A drone's camera gimbal, 8.6 kg, turns about a fixed vertical shaft under the airframe. Distances are from the underside of the 3 mm plate that the shaft is screwed to, which has a 14 mm centre hole and M3 holes at (±14, ±14). Bearings of 20 mm bore lie at 8 to 15 mm and 70 to 77 mm, with a sleeve for the motor's rotor, 20 mm inside and 23 mm outside, between them. A ring in front of the first bearing, 28 mm inside and 48 mm outside, turns with the gimbal and begins at 6 mm. An M12 × 1 nut with a 14 mm stud and 23 mm collar draws bearings and sleeve together from the free end. Leaning 30°, the aircraft puts 10.5 N m on the shaft; a 3 g landing pushes along it with 260 N. Yearly need: 150.

A slim shaft with a wide flange is a turning job, done in two chuckings. I choose 7075-T6 for its strong threads at low weight.

The flange is 50 mm across and 5 mm thick, which leaves 1 mm to the turning ring. Four M3 threads take the plate's screws, and a 2 mm pilot in the 14 mm hole centres it. A 23 mm shoulder passes through the ring to the first bearing.

Only that bearing is pressed, on a journal of 20.008 mm. Beyond it the shaft is 19.985 mm, so sleeve and second bearing slide on and off for service. It ends at 76 mm, 1 mm inside the second bearing, so the nut presses on the bearing and not on the shaft.

An 11 mm bore saves weight and is threaded M12 × 1 at the end. The section modulus is still 713 mm³, so 10.5 N m gives 15 MPa.

The part in OpenSCAD (millimetres):

```openscad
// Pan shaft.

$fn = 96;

LEAD_IN = 0.5;
REAR = 70;
FLANGE_D = 50;
FLANGE_HOLES = [for (x = [-14, 14], y = [-14, 14]) [x, y]];
FLANGE_HOLE_D = 3;
SHAFT_D = 20;
BEARING_W = 7;
JOURNAL_D = SHAFT_D + 0.008;
SLIDE_D = SHAFT_D - 0.015;
FLANGE_T = 5;
FRONT_BEARING = 8;
SHOULDER_D = 23;
SHAFT_BORE = 11;
NUT_THREAD = 12;
PILOT_D = 14;
PILOT_H = 2;
FIT = 0.04;
PILOT_R = (PILOT_D - FIT) / 2;
PILOT_SKIN = [[PILOT_R - 0.3, -PILOT_H], [PILOT_R, 0.3 - PILOT_H], [PILOT_R, 0]];
NUT_TAP = 17;

seat_end = FRONT_BEARING + BEARING_W;
end = REAR + BEARING_W - 1;
eps = 0.01;

// Half a section (r, z), to revolve about Z.
module ring_section() {
    r = FLANGE_D / 2;
    journal = JOURNAL_D / 2;
    slide = SLIDE_D / 2;
    c = LEAD_IN;
    skin = concat(PILOT_SKIN, [
        [r - c, 0], [r, c], [r, FLANGE_T],
        [SHOULDER_D / 2, FLANGE_T], [SHOULDER_D / 2, FRONT_BEARING],
        [journal, FRONT_BEARING], [journal, seat_end - c],
        [slide, seat_end], [slide, end - c], [slide - c, end]
    ]);
    bore = [[SHAFT_BORE / 2, end], [SHAFT_BORE / 2, -PILOT_H]];
    polygon(concat(skin, bore));
}

difference() {
    rotate_extrude() ring_section();

    // M12 x 1
    translate([0, 0, end - NUT_TAP])
        cylinder(d = NUT_THREAD, h = NUT_TAP + eps);

    for (p = FLANGE_HOLES)
        translate([p[0], p[1], -eps])
            cylinder(d = FLANGE_HOLE_D, h = FLANGE_T + 2 * eps);
}
```
